A small camera drone needs a front piece that closes its nose and holds the camera. The two body shells close round it from above and below; their opening is about 18 mm wide and 13.6 high at the front edge and widens rearward by about 0.44 mm per mm on each side, with stop ribs 1.2 mm behind that edge. The camera looks forward, its axis 6.6 mm above the opening's lower edge: a barrel 6.6 mm across and 3 long, a lens standing 1 mm proud of it within 3.6 mm, and behind the barrel a body 8 x 8 x 2.4 with a ribbon at its back. Keep 40° to each side of the axis clear; 30,000 a year.

The opening widens toward the rear, so the shells can trap the piece without screws. Its edge follows their inside with 0.05 mm of gap. The back is wider than the front opening and can't pass forward, and the ribs stop it behind, with 0.1 mm to spare at the shells' joint. The lower ribs are drafted 0.75° and thicken toward the belly: that uses up the 0.1 mm about 8 mm below the joint, and at the piece's lower corners they would overlap its back by 0.03 mm. The piece sits that much further forward, which the gap round its edge allows: it leaves about 0.1 mm of travel.

Black ABS, moulded, keeps stray light down round the lens. The front is a shallow dome of 55 mm radius whose crown stands 1.5 mm ahead of the shells.

The barrel's end seats in a 6.7 mm bore, which sets the camera's depth. A square pocket, 8.1 mm inside with 1.2 mm walls, reaches back round the camera's body to keep it square and give the glue a surface. Its rear is open for the ribbon.

The lens looks through a 3.8 mm hole into a hood that flares at 42° to the axis from 5.4 mm across, outside the view to be kept clear. A fine ring groove surrounds it.

CAD program (CadQuery, mm):

```python
"""Bezel, in the aircraft's coordinates: x runs aft and z up. The shells' front edge lies at x = -36.5, the opening's lower edge there at z = 10.1."""

import math
import cadquery as cq

SEAM = 21.5  # height of the joint between the shells
WALL = 1.0
FLOOR = 1.1
DRAFT = 0.75
GAP = 0.1  # between mouldings that only lie against each other
FUSELAGE = [
    (-39, 9.0, 23.6, 4.0, 9.4, 4.6, 0.13),
    (-31, 12.5, 27.9, 3.4, 8.1, 4.4, 0.13),
    (-24, 14.5, 30.8, 2.9, 7.5, 4.1, 0.13),
    (-16, 15.7, 32.9, 2.5, 7.3, 3.8, 0.13),
    (-8, 16.3, 33.9, 2.3, 7.3, 3.7, 0.13),
    (0, 16.5, 34.3, 2.3, 7.3, 3.7, 0.13),
    (8, 16.3, 34.1, 2.3, 7.5, 3.7, 0.13),
    (15, 15.7, 33.5, 2.5, 8.1, 3.9, 0.12),
    (22, 14.8, 32.4, 2.7, 9.6, 4.3, 0.10),
    (29, 13.4, 30.8, 3.0, 11.3, 4.7, 0.07),
    (38, 10.7, 27.6, 3.4, 14.5, 4.8, 0.04),
]
LENS_Z, BEZEL_X, BEZEL_BACK, BEZEL_CROWN = 16.7, -38.0, -35.4, 55
CAMERA_W = 8
CAMERA_X = -36.0
BARREL_D = 6.6


def polar(r, angle):
    return r * math.cos(math.radians(angle)), r * math.sin(math.radians(angle))


def peg(d, root, tip, draft=DRAFT):
    """A core pin along the lens axis, d across at its tip and thicker toward its root."""
    length = abs(tip - root)
    start, direction = cq.Vector(root, 0, LENS_Z), cq.Vector(tip - root, 0, 0)
    if not draft:
        return cq.Solid.makeCylinder(d / 2, length, start, direction)
    return cq.Solid.makeCone(d / 2 + length * math.tan(math.radians(draft)), d / 2, length, start, direction)


def arch_points(half, rise, fullness, tuck=0.0, steps=16):
    """(across, up) over an arch: fullness 2 is an ellipse, 5 nearly square. Its feet lean in, for draft."""
    for k in range(steps + 1):
        c, s = polar(1, 180 * k / steps)
        size = (abs(c) ** fullness + abs(s) ** fullness) ** (-1 / fullness)
        up = s * size
        yield (half * (1 - tuck * up**2) - 0.03 * abs(rise) * up) * c * size, rise * up


def under_skin(rows, side, inset):
    """Rows (x, y0, y1, crown, fullness, tuck) moved in by inset, square to the skin."""
    for k, (x, y0, y1, crown, fullness, tuck) in enumerate(rows):
        a, b = rows[max(k - 1, 0)], rows[min(k + 1, len(rows) - 1)]
        d0, d1, dz = (inset * math.hypot(1, (b[i] - a[i]) / (b[0] - a[0])) for i in (1, 2, 3))
        yield x, y0 + d0, y1 - d1, crown - dz * side, fullness, tuck


def fuselage_rows(side, inset):
    if side > 0:
        return [(x, -half, half, top, n, 0) for x, half, top, n, *_ in FUSELAGE]
    return [(x, -half, half, belly + (FLOOR - WALL if inset else 0), n, tuck) for x, half, _, _, belly, n, tuck in FUSELAGE]


def whole_fuselage(inset=0.0):
    """Both halves in one loft, for the piece that closes the nose."""
    sections = []
    for rows in zip(*(under_skin(fuselage_rows(side, inset), side, inset) for side in (1, -1))):
        over, under = ([cq.Vector(x, y, SEAM + z) for y, z in arch_points(half, crown - SEAM, n, tuck)] for x, _, half, crown, n, tuck in rows)
        points = over + under[-2:0:-1]
        edge = cq.Edge.makeSpline(points, periodic=True, parameters=list(range(len(points) + 1)))
        sections.append(cq.Wire.assembleEdges([edge]))
    return cq.Solid.makeLoft(sections)


pocket = CAMERA_W + GAP
slab = cq.Workplane("XY").box(BEZEL_BACK - BEZEL_X + 0.5, 30, 25, centered=False).translate((BEZEL_X - 0.5, -15, 5))
crown = cq.Workplane("XY").sphere(BEZEL_CROWN).translate((BEZEL_X + BEZEL_CROWN, 0, LENS_Z))

# the camera's pocket
surround = (
    cq.Workplane("YZ", origin=(BEZEL_BACK, 0, LENS_Z))
    .placeSketch(cq.Sketch().rect(pocket + 2.4, pocket + 2.4).vertices().fillet(1))
    .extrude(3.8, taper=DRAFT)
)
mouth = pocket + 2 * 5 * math.tan(math.radians(0.5))
cavity = (
    cq.Workplane("YZ", origin=(BEZEL_BACK, 0, LENS_Z))
    .rect(pocket, pocket)
    .workplane(offset=5)
    .rect(mouth, mouth)
    .loft(ruled=True)
)

bezel = (
    cq.Workplane(obj=whole_fuselage(WALL + GAP / 2))
    .intersect(slab)
    .intersect(crown)
    .union(surround)
    .cut(cavity)
    .cut(peg(BARREL_D + GAP, BEZEL_BACK + 1, CAMERA_X))
    .cut(peg(3.8, BEZEL_X, CAMERA_X + 0.5, 0))
    .cut(peg(5.4, BEZEL_X - 0.2, BEZEL_X + 1.0, 42))  # lens hood
    .cut(cq.Solid.makeTorus(5.8, 0.35, cq.Vector(BEZEL_X + 0.2, 0, LENS_Z), cq.Vector(1, 0, 0)))
)

result = bezel
```
